A loose key lines a guide rail up with the beam below it while the rail is being screwed down; the tightened screws carry the loads afterwards. It lies in a beam slot 10.2 mm wide, on the necks of two T-nuts 3 mm below the joint, and reaches up into a rail groove of the same width and 4 mm deep. The nuts are 16 mm long and their M8 screws stand 100 mm apart, one beyond each end of the key, in indoor air of changing humidity; 5,000 are needed a year.

Between the two screw shanks there are 100 − 8 = 92 mm. The key is 91 mm long, so the screws themselves keep it in place and it needs no hole. The spare millimetre is there because PA6 swells in damp air. Each end rests on 3.5 mm of a nut's neck.

At 5,000 a year it is injection moulded. The height of 6.6 mm leaves 0.4 mm in the 7 mm between nut and groove floor, so the key never holds the rail off the beam. It is 10 mm wide at the base, 0.1 mm clear a side, with 0.5° of draft.

A solid bar would sink and warp. Six pockets from below, 4.8 mm deep, leave 1.8 mm walls and roof with 1 mm ribs between. The top edge has a 0.3 mm chamfer to find the groove.

The part in build123d (millimetres):

```python
"""Centring block. A key between beam and guide, ribbed from below. It lies on the necks of two T-nuts, shut in between their screws."""

from build123d import *

CENTRING_L, CENTRING_W, CENTRING_H, CENTRING_R = 91, 10, 6.6, 3  # 1 short of the room between two screws, as polyamide swells
CENTRING_WALL, CENTRING_RIB, CENTRING_CELLS = 1.8, 1, 6
CORE_DRAFT = 3
CORE_R = 0.6


def cored_pocket(sketch, depth):
    with BuildPart() as pocket:
        extrude(sketch, depth, taper=CORE_DRAFT)
        fillet(pocket.edges().group_by(Axis.Z)[-1], CORE_R)
    return pocket.part


pitch = (CENTRING_L - 2 * CENTRING_WALL + CENTRING_RIB) / CENTRING_CELLS
with BuildSketch() as cells:
    with GridLocations(pitch, 0, CENTRING_CELLS, 1):
        RectangleRounded(pitch - CENTRING_RIB, CENTRING_W - 2 * CENTRING_WALL, CENTRING_R - CENTRING_WALL)
with BuildPart() as block:
    with BuildSketch():
        RectangleRounded(CENTRING_L, CENTRING_W, CENTRING_R)
    extrude(amount=CENTRING_H)
    draft(block.faces().filter_by(Axis.Z, reverse=True), Plane.XY, 0.5)
    chamfer(block.edges().group_by(Axis.Z)[-1], 0.3)
    add(cored_pocket(cells.sketch, CENTRING_H - CENTRING_WALL), mode=Mode.SUBTRACT)

result = block.part
```
